In a robot's wrist, an idler drives this gear, which turns a small hypoid pinion. Levels run along the pinion's axis. The idler has 57 teeth of module 0.8 at 20°, lies 32.8 mm away, and is 5 mm wide from 36.5 to 41.5. The pinion's shank is 8 mm round up to 44, then a hexagon 5.42 mm across flats up to 48.5, with an M3 thread in its end. A ball bearing 12 × 28 × 7 sits on the gear from 42.2 to 49.2. A disc under the M3 screw clamps everything. To set the mesh, the fitter pulls gear and bearing off by hand and passes a shim of 22 mm bore over the gear's place. Peak torque is 0.84 N m at about 5,100 rpm, in grease. 1,500 a year.

The centre distance settles the teeth: 2 × 32.8 / 0.8 − 57 = 25. Their tips measure 21.6 mm, which the 22 mm shim just passes. At 0.84 N m the tooth force is 84 N, about 60 MPa at the root of a 5 mm face.

A press fit or key would make the shim hard to change, so a 5.5 mm hexagon drives the gear with 0.08 mm of play. An 8 mm bore centres it on the shank, up to the step at 44. The 12 mm hub carries the bearing and ends 0.1 mm short of it, so the disc grips the bearing ring. A 15 mm collar sets the ring off from the teeth. It is turned, broached and hobbed from 16MnCr5, then case hardened. Bore and bearing seat are ground afterwards, since hardening moves them.

The part in build123d (millimetres):

```python
"""Pinion gear."""

import math
from collections import namedtuple
from build123d import *

LEAD = 0.5  # lead-in chamfer
TIGHT = 0.02  # half of it is the ball bearing's interference on the hub
NIP = 0.1  # left open under a retainer, so that its screws clamp the bearing ring
CENTRE = (0, 0)


def polar(r, angle, at=CENTRE):
    return at[0] + r * math.cos(math.radians(angle)), at[1] + r * math.sin(math.radians(angle))


def ring(pcd, count, at=CENTRE, start=0):
    return [polar(pcd / 2, start + 360 * k / count, at) for k in range(count)]


def rect(u0, u1, v0, v1, r=0):
    return [(u0, v0, r), (u1, v0, r), (u1, v1, r), (u0, v1, r)]


BACKLASH = 0.06
NOSE_LEAD = (1, 3)
GEAR_FACE = -42
GEAR_FLOOR = -36
GEAR_WIDE = 5
SPUR_MODULE = 0.8
SPUR_TEETH = 25
NEEDLE_BEARING_BORE = 8  # diameter of the pinion's shank, which also runs in a needle bearing
PINION_BEARING, PINION_SHIM = (12, 28, 7), (22, 28, 0.2)  # the shim passes over the gear
PINION_SHOULDER = 44
PINION_HEX = 5.5
PINION_BEARING_FROM = PINION_SHIM[2] - GEAR_FACE
PINION_BEARING_TO = PINION_BEARING_FROM + PINION_BEARING[2]
SPUR_FROM = 0.5 - GEAR_FLOOR


def spot(side, level, at=CENTRE):
    u, v = at[:2]
    return Vector({"x": (level, u, v), "y": (u, level, v), "z": (u, v, level)}[side[-1]])


def sign(side):
    return -1 if side[0] == "-" else 1


def seat(side, level, at=CENTRE, turn=0):
    """The place on a face whose z looks toward that side, turned from u toward v."""
    return Location(Plane(spot(side, level, at), x_dir=spot(side, 0, polar(1, turn)), z_dir=spot(side, sign(side))))


def corners(points):
    """For each corner (u, v, radius): where its arc begins, its middle and its end; a sharp corner gives one point."""
    out = []
    for before, here, after in zip(points[-1:] + points[:-1], points, points[1:] + points[:1]):
        p, r = Vector(*here[:2]), here[2] if len(here) > 2 else 0
        a, b = (Vector(*before[:2]) - p).normalized(), (Vector(*after[:2]) - p).normalized()
        half = math.acos(max(-1, min(1, a.dot(b)))) / 2
        arc = [p + a * (r / math.tan(half)), p + (a + b).normalized() * (r / math.sin(half) - r), p + b * (r / math.tan(half))] if r else [p]
        out.append([(q.X, q.Y) for q in arc])
    return out


def contour(points, axis="z", level=0):
    """A closed outline of lines and corner arcs."""
    arcs, edges = [[spot(axis, level, q) for q in arc] for arc in corners(points)], []
    for arc, following in zip(arcs, arcs[1:] + arcs[:1]):
        if len(arc) == 3:
            edges.append(Edge.make_three_point_arc(*arc))
        if (following[0] - arc[-1]).length > 1e-5:
            edges.append(Edge.make_line(arc[-1], following[0]))
    return Wire(edges)


def inset(points, by):
    """The same outline moved inward."""
    area = sum(a[0] * b[1] - b[0] * a[1] for a, b in zip(points, points[1:] + points[:1]))
    way, out = math.copysign(1, area), []
    for before, here, after in zip(points[-1:] + points[:-1], points, points[1:] + points[:1]):
        p, r = Vector(*here[:2]), here[2] if len(here) > 2 else 0
        a, b = (p - Vector(*before[:2])).normalized(), (Vector(*after[:2]) - p).normalized()
        q = p + Vector(-a.Y - b.Y, a.X + b.X) * (way * by / (1 + a.dot(b)))
        out.append((q.X, q.Y, max(r - by * math.copysign(1, a.cross(b).Z * way), 1) if r else 0))
    return out


def pad(points, axis, start, end, draft=0, edge=0):
    """An outline extruded from one level to another, with draft, and its far edge rounded."""
    with BuildPart() as part:
        if draft:
            far = inset(points, abs(end - start) * math.tan(math.radians(draft)))
            loft([Face(contour(points, axis, start)), Face(contour(far, axis, end))], ruled=True)
        else:
            extrude(Face(contour(points, axis, start)), amount=abs(end - start), dir=spot(axis, end - start).normalized())
        if edge:
            fillet(part.faces().sort_by(Axis((0, 0, 0), spot(axis, end - start)))[-1].edges(), edge)
    return part.part.solid()


def spun(profile, axis="z", at=CENTRE):
    """A profile of (radius, level, corner radius) revolved about an axis."""
    place = Plane(spot(axis, 0, at), x_dir=spot(axis, 0, polar(1, 257)), z_dir=spot(axis, 1))
    with BuildPart() as part:
        revolve(place * Face(contour(profile, "y")), Axis(place.origin, place.z_dir))
    return part.part.solid()


def rod(d, axis, start, end, at=CENTRE):
    return Solid.make_cylinder(d / 2, abs(end - start), Plane(spot(axis, min(start, end), at), z_dir=spot(axis, 1)))


Turned = namedtuple("Turned", "start outside inside nose", defaults=[None])


def turned_profile(t):
    """The half section (radius, level) of a stepped round piece, every outer corner with its lead-in."""
    def side(steps):
        return [(d / 2, z) for (d, end), begin in zip(steps, [t.start] + [e for _, e in steps]) for z in (begin, end)]
    points, out = side(t.outside) + side(t.inside or [(0, t.outside[-1][1])])[::-1], []
    for before, here, after in zip(points[-1:] + points[:-1], points, points[1:] + points[:1]):
        a, b = Vector(*here) - Vector(*before), Vector(*after) - Vector(*here)
        size = min(LEAD, 0.4 * a.length, 0.4 * b.length)
        back, on = (NOSE_LEAD if a.X else NOSE_LEAD[::-1]) if here[1] == t.nose and here in side(t.outside) else (size, size)
        broken = [Vector(*here) - a.normalized() * back, Vector(*here) + b.normalized() * on]
        out += [(q.X, q.Y) for q in broken] if a.cross(b).Z > 0 and here[0] > 0 else [here]
    return out


def half_section(t):
    return Face(contour(turned_profile(t), "y"))


def gear_face(module, teeth, level, backlash=BACKLASH):
    """Involute spur teeth, 20 degrees, with a tooth on +x."""
    pitch = module * teeth / 2
    base, root, tip = pitch * math.cos(math.radians(20)), pitch - 1.25 * module, pitch + module

    def half(r):
        angle = math.acos(min(1, base / r))
        return math.degrees((math.pi * module - backlash) / (4 * pitch) + math.tan(math.radians(20)) - math.radians(20) - math.tan(angle) + angle)
    radii, edges = [max(base, root) + (tip - max(base, root)) * f for f in (0, 0.45, 1)], []
    for k in range(teeth):
        def at(r, way, tooth=k):
            return Vector(*polar(r, 360 * tooth / teeth + way * half(r)), level)
        edges += [Edge.make_three_point_arc(*(at(r, way) for r in radii)) for way in (-1, 1)]
        edges += [Edge.make_line(at(tip, -1), at(tip, 1)), Edge.make_line(at(root, 1), at(root, -1, k + 1))]
        if base > root:
            edges += [Edge.make_line(at(root, way), at(base, way)) for way in (-1, 1)]
    return Face(Wire(edges))


def pilot_hole(cut):
    """Diameter and depth of the drilled hole under a tap or reamer."""
    return (round(cut.d - cut.was + 0.01, 1), cut.depth + 2.5 * cut.was) if cut.kind == "tap" else (round(cut.d) - (0.2 if cut.d < 13 else 0.5), cut.depth + 1)


def removed(cut):
    """The metal that a machined feature takes away."""
    if cut.kind in ("face", "pocket"):
        return [pad(cut.at, cut.side, cut.level, cut.level + sign(cut.side) * cut.over)]
    if cut.kind == "back_face":
        return [rod(cut.d, cut.side, cut.level, cut.level - sign(cut.side) * cut.depth, cut.at[0])]
    r, top, point = cut.d / 2, cut.over + 0.2, math.tan(math.radians(20))
    if cut.kind in ("keyseat", "slot"):
        (u, v), long = (b - a for a, b in zip(*cut.at)), math.dist(*cut.at)
        return [seat(cut.side, cut.level, cut.at[0], math.degrees(math.atan2(v, u))) * pad(rect(-r, long + r, -r, r, r), "z", -cut.depth, top)]
    if cut.kind == "vee":
        (u, v), long = (b - a for a, b in zip(*cut.at)), math.dist(*cut.at)
        flank = Face(contour([(0, -cut.depth), (r + 1, 1), (0, 1)], "x"))
        ends = [Solid.revolve(flank, 180, Axis.Z), Pos(long, 0) * Rot(0, 0, 180) * Solid.revolve(flank, 180, Axis.Z)]
        return [seat(cut.side, cut.level, cut.at[0], math.degrees(math.atan2(v, u))) * pad([(0, -cut.depth), (r + 1, 1), (-r - 1, 1)], "x", 0, long).fuse(*ends)]
    if cut.kind in ("tap", "ream"):
        d, deep = pilot_hole(cut)
        wall = [(r, top), (r, -cut.depth), (d / 2, -cut.depth), (d / 2, -deep), (0, -deep - point * d / 2)]
    elif cut.kind == "bore":
        wall = [(r + LEAD + top, top), (r, -LEAD), (r, -cut.depth), (0, -cut.depth)]
    else:
        wall = [(r, top), (r, -cut.depth), (0, -cut.depth - point * r * (cut.kind == "drill"))]
    tool = spun([(0, top)] + wall)
    return [seat(cut.side, cut.level, at) * tool for at in cut.at]


PINION_HUB_END = PINION_BEARING_TO - NIP
PINION_GEAR = Turned(SPUR_FROM, [(SPUR_MODULE * (SPUR_TEETH + 2), SPUR_FROM + GEAR_WIDE), (15, PINION_BEARING_FROM), (PINION_BEARING[0] + TIGHT / 2, PINION_HUB_END)],
                     [(NEEDLE_BEARING_BORE, PINION_SHOULDER), (PINION_HEX + 0.1, PINION_HUB_END)])


def spur_gear(blank, teeth, cuts=()):
    with BuildPart() as part:
        revolve(half_section(blank), Axis.Z)
        with BuildSketch(Plane.XY.offset(SPUR_FROM)):
            Circle(SPUR_MODULE * teeth)
            add(gear_face(SPUR_MODULE, teeth, 0), mode=Mode.SUBTRACT)
        extrude(amount=GEAR_WIDE, mode=Mode.SUBTRACT)
        for cut in cuts:
            add(removed(cut), mode=Mode.SUBTRACT)
    return part.part


def hexagon(flats):
    return ring(flats / math.cos(math.pi / 6), 6)


with BuildPart() as part:
    add(spur_gear(PINION_GEAR, SPUR_TEETH))
    add(pad(hexagon(PINION_HEX), "z", PINION_SHOULDER, PINION_HUB_END), mode=Mode.SUBTRACT)

result = part.part
```
